- Carries a curved door leaf of a delivery robot and swings it 90 degrees. Two doors are left-handed, two right-handed. Datum: the pivot; angles from the arm's middle when shut, positive toward open.
- Leaf: 3 mm flange with 4.5 mm holes at radius 146, at -21.5, 0 and 21.5 degrees; about 2 N. Its rib begins at radius 153.
- Hub: 22 mm spigot. Friction washers, 36 mm outside, grip the arm from both faces and slip at 1.1 N m.
- End posts, 7.1 mm across: radius 119, at -18.6 and 108.6 degrees.
- Lock pin, 5 mm across: radius 119, at 18.3 degrees, with 0.5 mm of play when shut.
- Inductive switches, 8 mm across, 2 mm from the arm's face: radius 105 at -17.3 degrees (shut), radius 131 at 106.6 (open). Each must see metal at its own end only.
- 6,000 a year.

Posts, pin and switches all act on the arm's outer edges, so those edges set its shape. Two spokes, 14 mm wide and 13.5 degrees either side of the middle, put an edge against a post at each end of the swing, and leave the lock pin its 0.5 mm. The same edges cover the switches.

The outline is symmetrical, so one part serves both hands. It is laser-cut from 3 mm aluminium 5052 and tumbled, and needs no bending.

A 12 mm wide rim at radius 146 joins the spokes and has three M4 threads for the leaf. It ends at 152, 1 mm inside the leaf's rib. The centre is 40 mm across, so the 36 mm washers bear fully, and its 22.3 mm bore turns freely on the spigot when the clutch slips.

Under the leaf's 2 N the spokes bend by 2 x 126³ / (3 x 70,000 x 63) = 0.3 mm, which the 2 mm switch gap allows.

The part in build123d (millimetres):

```python
"""Door arm. Two spokes and a rim, at equal angles to -X."""

import math
from build123d import *

SHEET = 3
DOOR_SPOKES = (0, 27)
DOOR_SPOKE_WIDTH = 14
DOOR_SCREWS = (-8, 13.5, 35)
DOOR_SCREW_R = 146
DOOR_RIM = 12
DOOR_HUB_D = 36
CLUTCH_D = 22


def polar(radius, degrees, centre=(0, 0)):
    return centre[0] + radius * math.cos(math.radians(degrees)), centre[1] + radius * math.sin(math.radians(degrees))


def holes(d, points):
    """Round holes in the sketch that is being drawn."""
    with Locations(*points):
        Circle(d / 2, mode=Mode.SUBTRACT)


def door_point(radius, angle, side=1):
    """A point about a door's pivot; the angle runs from straight back toward that side."""
    return polar(radius, 180 - side * angle, (0, 0))


DOOR_MIDDLE = sum(DOOR_SPOKES) / 2
LEAF_BOLTS = [door_point(DOOR_SCREW_R, angle - DOOR_MIDDLE) for angle in DOOR_SCREWS]

with BuildPart() as arm:
    with BuildSketch():
        Circle(DOOR_HUB_D / 2 + 2)
        for angle in DOOR_SPOKES:
            Rectangle(DOOR_SCREW_R, DOOR_SPOKE_WIDTH, rotation=angle - DOOR_MIDDLE, align=(Align.MAX, Align.CENTER))
        SlotArc(Edge.make_three_point_arc(*LEAF_BOLTS), DOOR_RIM)
        holes(4, LEAF_BOLTS)
        Circle(CLUTCH_D / 2 + 0.15, mode=Mode.SUBTRACT)
    extrude(amount=SHEET)

result = arm.part
```
